This arm carries a drone's radio receiver (25 × 23 × 10.8 mm) and a 12 mm position lamp, 6 mm long, out to the left, and takes the push of a folding foot, up to 108 N in a hard landing. With the datum on the ground under the foot and y toward the body, it sits on a plate at z = 75 that begins at y = 48 and has M3 holes at x = ±7.8, y = 58 and 86, and it must stop short of the line of a wire cover's side, which runs from (−22, 104.6) to (22, 124.2); the foot's knuckle is 16.6 mm wide on an M3 pivot across x at z = 53.5, and locks at 0 and 90° by a 3 mm cross pin 6.3 mm from the pivot that slides 3.4 mm. A 1.5 mm lid closes the receiver in at z = 88, on two 2.2 mm tapping screws at x = ±11.6, y = −4.9. Leads must run covered to the body, and 5,000 are made a year.

Bending decides the section. At the outer screws the moment is 108 × 58 = 6,260 N mm. A channel 26 mm wide and 11.4 mm high with 1.8 mm walls sees about 55 MPa there. Moist PA6-GF30 bears about 110, a factor of 2, so a landing test is due.

The channel is open below: the mould can core it, the plate closes most of it, and the leads run inside to a cowl at the body end. The cowl's roof ends at y = 104, about 28 mm short of the body's side, and the wire cover's line bars the boom from reaching it. The leads would lie bare across that gap, so a 5 mm braided sleeve, 40 mm long, covers them there, with about 6 mm to spare at each end. It stretches over their plugs, and a drop of silicone holds it in the cowl. The four leads lie side by side in it, about 2.5 mm high, as the opening in the body's side leaves only 3.5 mm above the motor's wires. Four bosses take M3 inserts. A 44 mm wide shoulder, cut along the wire cover's slant, spreads the load at the root.

The head has a pocket for the receiver, open above, with a hole in its floor for the lamp's leads. The lamp sits in a 16 mm barrel facing outward. Below, a fork leaves about 0.3 mm each side of the knuckle, with sunk seats for the pivot's screw and nut and two pairs of notches for the pin. Three slides form barrel and fork cheeks.

The model, in build123d:

```python
"""Side boom. A channel, open below. Its head holds the receiver, its barrel the position lamp, and its two round cheeks the side leg."""

from build123d import *

ARM_ANGLE, MOTOR_R = 30, 278
ARM_Z = 75
ARM_W = 18
M3_FREE = 3.5
INSERT_HOLE = 4
TAPPING_HOLE = 1.8
DRAFT, CORE_DRAFT = 1, 0.6  # on walls, and on long cores
DUCT_WALL = 1.2
DUCT_PLAY = 0.25
DUCT_W = ARM_W + 2 * (DUCT_PLAY + DUCT_WALL)
DUCT_FOOT = DUCT_W / 2 + 0.2
BOOM_AT, BOOM_SKEW = (-52, -163), 6
BOOM_W, BOOM_WALL, SHOULDER_W, SHOULDER_Y, SHOULDER_TOP = 26, 1.8, 44, 91, 82.5
HEAD_W = 30.4
HEAD_Y = (-8.5, 25)
HEAD_TOP = 88
HEAD_R = 3.4
HEAD_NOTCH = (16, 3)
BOOM_SCREWS = [(x, y) for y in (58, 86) for x in (-7.8, 7.8)]
LID_SCREW, HOOD_Y, HOOD_R = (11.6, -4.9), 103, 7.8
RECEIVER, RECEIVER_AT = (25, 23, 10.8), (0, 11, 77)
POST_D = 13.4
POST_PIVOT = 53.5
KNUCKLE_W = 16.6
HINGE_PLAY = 0.25
FOLD = 90
NECK = (26, 15)
CHEEK_R = 7.8
FORK_SEAT = 10
PIVOT_HOLE = 3.3
BARREL_D, BARREL_Z, BARREL_Y, BARREL_COLLAR = 16, 68.8, -14, (14, 73.5)
LAMP_D = 12
LAMP_SEAT = -7
LOCK_PIN = (3, 30)
LOCK_ARM = 6.3
LOCK_TRAVEL = 3.4
ARM_WAYS = (180 + ARM_ANGLE, 180 - ARM_ANGLE, ARM_ANGLE, -ARM_ANGLE)  # front left, front right, rear right, rear left
BOOM = Pos(*BOOM_AT) * Rot(0, 0, BOOM_SKEW)


def spot(place, x=0, y=0, z=0):
    return [round(v, 2) for v in (place * Pos(x, y, z)).position]


def span(x, y, radius=0):
    """A rectangle between two x and two y."""
    with BuildSketch() as s:
        with Locations((sum(x) / 2, sum(y) / 2)):
            Rectangle(x[1] - x[0], y[1] - y[0])
        if radius:
            fillet(s.vertices(), radius)
    return s.sketch


def outline(points, radius=0):
    """A closed figure through the points."""
    with BuildSketch() as s:
        with BuildLine():
            Polyline(*points, close=True)
        make_face()
        if radius:
            fillet(s.vertices(), radius)
    return s.sketch


def turned(points):
    """The half section (r, z) of a round piece."""
    return Plane.XZ * outline(points)


def disc(d, x=0, y=0):
    with BuildSketch() as s:
        with Locations((x, y)):
            Circle(d / 2)
    return s.sketch


def level(z, sketch):
    return Plane.XY.offset(z) * sketch


def drafted(sketch, start, end, edge=0, lean=DRAFT):
    """A prism from the height start to end, which narrows by its draft on the way; edge rounds its far end."""
    with BuildPart() as p:
        extrude(sketch, abs(end - start), dir=(0, 0, 1))
        draft(p.faces().filter_by(Axis.Z, reverse=True), Plane.XY, lean)
        if edge:
            fillet(p.edges().group_by(Axis.Z)[-1], edge)
        if end < start:
            mirror(about=Plane.XY, mode=Mode.REPLACE)
    return Pos(0, 0, start) * p.part


FORK_TOP, FORK_GAP = POST_PIVOT + POST_D / 2 + HINGE_PLAY, KNUCKLE_W / 2 + HINGE_PLAY
PIVOT = Pos(0, 0, POST_PIVOT) * Rot(0, 90, 0)  # z runs along the pivot


def head_outline():
    """Two round corner posts, and a recess between them."""
    with BuildSketch() as s:
        add(span((-HEAD_W / 2, HEAD_W / 2), HEAD_Y))
        add(span((-HEAD_NOTCH[0] / 2, HEAD_NOTCH[0] / 2), (HEAD_Y[0], HEAD_Y[0] + HEAD_NOTCH[1])), mode=Mode.SUBTRACT)
        fillet([v for v in s.vertices() if abs(v.X) > HEAD_W / 2 - 0.01], HEAD_R)
        fillet([v for v in s.vertices().group_by(Axis.Y)[0] if abs(v.X) < HEAD_NOTCH[0] / 2 + 0.01], 2.4)
    return s.sketch


def boom_body(wall):
    """Beam, shoulder and the cowl over the leads, or with wall the room in them. The shoulder follows the side of the front arm."""
    edge = [BOOM.inverse() * Rot(0, 0, ARM_WAYS[0]) * Pos(u, DUCT_FOOT + 0.5 + wall) for u in (0, MOTOR_R)]
    (x0, y0), (x1, y1) = (spot(place)[:2] for place in edge)
    half, beam = SHOULDER_W / 2 - wall, BOOM_W / 2 - wall
    shoulder = outline([(-half, SHOULDER_Y + wall), (half, SHOULDER_Y + wall), *((x, y0 + (y1 - y0) * (x - x0) / (x1 - x0)) for x in (half, -half))], 5.5 - wall)
    profile = [(0, ARM_Z), (HOOD_Y, ARM_Z), (HOOD_Y, SHOULDER_TOP + 0.3 - wall), (HEAD_Y[1], HEAD_TOP + 1 - wall), (0, HEAD_TOP + 1 - wall)]
    with BuildPart() as p:
        add(drafted(span((-beam, beam), (HEAD_Y[1] - 1 + wall, HOOD_Y - 1)), ARM_Z, HEAD_TOP + 2))
        extrude(Plane.YZ * outline(profile), BOOM_W, both=True, mode=Mode.INTERSECT)
        if not wall:
            fillet([e for e in p.edges() if e.length > SHOULDER_Y / 2 and e.center().Z > SHOULDER_TOP], 1.5)
        add(drafted(shoulder, ARM_Z, SHOULDER_TOP - wall, 4 - wall))
        add(drafted(disc(2 * (HOOD_R - wall), 0, HOOD_Y), ARM_Z, SHOULDER_TOP + HOOD_R + 0.5 - wall, HOOD_R - 1 - wall))
    return p.part


def boom_room():
    """What is hollowed from below: the way for the leads, the neck and the fork"""
    with BuildPart() as p:
        add(boom_body(BOOM_WALL))
        for x, y in BOOM_SCREWS:
            add(drafted(disc(8, x, y), HEAD_TOP, ARM_Z), mode=Mode.SUBTRACT)
            extrude(level(ARM_Z, disc(INSERT_HOLE, x, y)), 4.5)
            add(drafted(disc(M3_FREE, x, y), ARM_Z, SHOULDER_TOP - 2 + (HOOD_Y - y) / 14))
        add(drafted(span((-5, 5), (HEAD_Y[1] - 4, HEAD_Y[1] + 3), 1), ARM_Z, HEAD_TOP - 4))
        add(drafted(span((0.3 - FORK_GAP, FORK_GAP - 0.3), (-4.6, 4.6), 1), FORK_TOP - 1, ARM_Z))
    return p.part


def fork_gap():
    return drafted(span((-FORK_GAP - 0.2, FORK_GAP + 0.2), (-NECK[1], NECK[1])), FORK_TOP - 19, FORK_TOP, lean=CORE_DRAFT)


def fork_holes():
    """The pivot with the seats of its screw and nut, and the notches of the lock pin with the leg down and folded"""
    with BuildPart() as p:
        Cylinder(PIVOT_HOLE / 2, HEAD_W + 2)
        add(drafted(disc(6.4), HEAD_W / 2 + 1, FORK_SEAT))
        add(drafted(Compound(hexagon(5.9, 0, 1).faces().sort_by(Axis.Z)[:1]), -HEAD_W / 2 - 1, -FORK_SEAT))
        with BuildSketch() as notches:
            with PolarLocations(LOCK_ARM + LOCK_TRAVEL / 2, 2, 0, FOLD, endpoint=True):
                SlotCenterToCenter(LOCK_TRAVEL, LOCK_PIN[0] + 0.45)
        for face in notches.faces():
            for side in (-1, 1):
                add(drafted(face, side * (HEAD_W / 2 + 1), side * (FORK_GAP - 1), lean=CORE_DRAFT))
    return PIVOT * p.part


BARREL = Pos(0, 0, BARREL_Z) * Rot(90, 0, 0)  # z runs out of the barrel


def barrel_bore():
    with BuildPart() as p:
        revolve(turned([(0, 3), (4, 3), (4, -LAMP_SEAT), (LAMP_D / 2 + 0.02, -LAMP_SEAT), (LAMP_D / 2 + 0.1, -BARREL_Y - 0.4), (LAMP_D / 2 + 0.5, -BARREL_Y), (0, -BARREL_Y)]), Axis.Z)
    return BARREL * p.part


def hexagon(across, z0, z1):
    with BuildPart() as p:
        with BuildSketch(Plane.XY.offset(z0)):
            RegularPolygon(across / 2, 6, major_radius=False)
        extrude(amount=z1 - z0)
    return p.part


pocket = RECEIVER[0] / 2 + 0.4, RECEIVER[1] / 2 + 0.4
with BuildPart() as p:
    add(boom_body(0))
    add(drafted(span((-HOOD_R - 1, HOOD_R + 1), (HOOD_Y + 1, HOOD_Y + 2 * HOOD_R)), HEAD_TOP + 5, SHOULDER_TOP), mode=Mode.SUBTRACT)  # the cowl's mouth; from here a braided sleeve covers the leads to the body
    add(drafted(span((-HEAD_W, HEAD_W), (0, HEAD_Y[1] + 0.3)), HEAD_TOP + 2, HEAD_TOP), mode=Mode.SUBTRACT)
    add(drafted(head_outline(), ARM_Z, HEAD_TOP))
    add(drafted(span((-NECK[0] / 2, NECK[0] / 2), (-NECK[1] / 2, NECK[1] / 2), 4), ARM_Z, POST_PIVOT))
    for side in (-1, 1):
        add(PIVOT * drafted(disc(2 * CHEEK_R), side * (FORK_GAP - 0.5), side * HEAD_W / 2, 3))
    add(BARREL * drafted(disc(BARREL_D), NECK[1] / 2 - 2.5, -BARREL_Y, 1))
    add(BARREL * drafted(disc(BARREL_COLLAR[0], 0, BARREL_COLLAR[1] - BARREL_Z), NECK[1] / 2 - 2.5, -HEAD_Y[0], 1))
    for cut in (fork_gap(), boom_room(), fork_holes(), barrel_bore()):
        add(cut, mode=Mode.SUBTRACT)
    add(drafted(span((-pocket[0], pocket[0]), (RECEIVER_AT[1] - pocket[1], RECEIVER_AT[1] + pocket[1]), 1), HEAD_TOP, RECEIVER_AT[2]), mode=Mode.SUBTRACT)
    add(drafted(span((-7.5, 7.5), (HEAD_Y[0] + HEAD_NOTCH[1] + BOOM_WALL, 2), 1), HEAD_TOP, RECEIVER_AT[2]), mode=Mode.SUBTRACT)
    with Locations((0, 2, RECEIVER_AT[2])):  # for the lamp's lead
        Hole(2, RECEIVER_AT[2] - ARM_Z)
    for side in (-1, 1):
        add(drafted(disc(TAPPING_HOLE + 0.06, side * LID_SCREW[0], LID_SCREW[1]), HEAD_TOP, RECEIVER_AT[2], lean=CORE_DRAFT), mode=Mode.SUBTRACT)

result = p.part
```
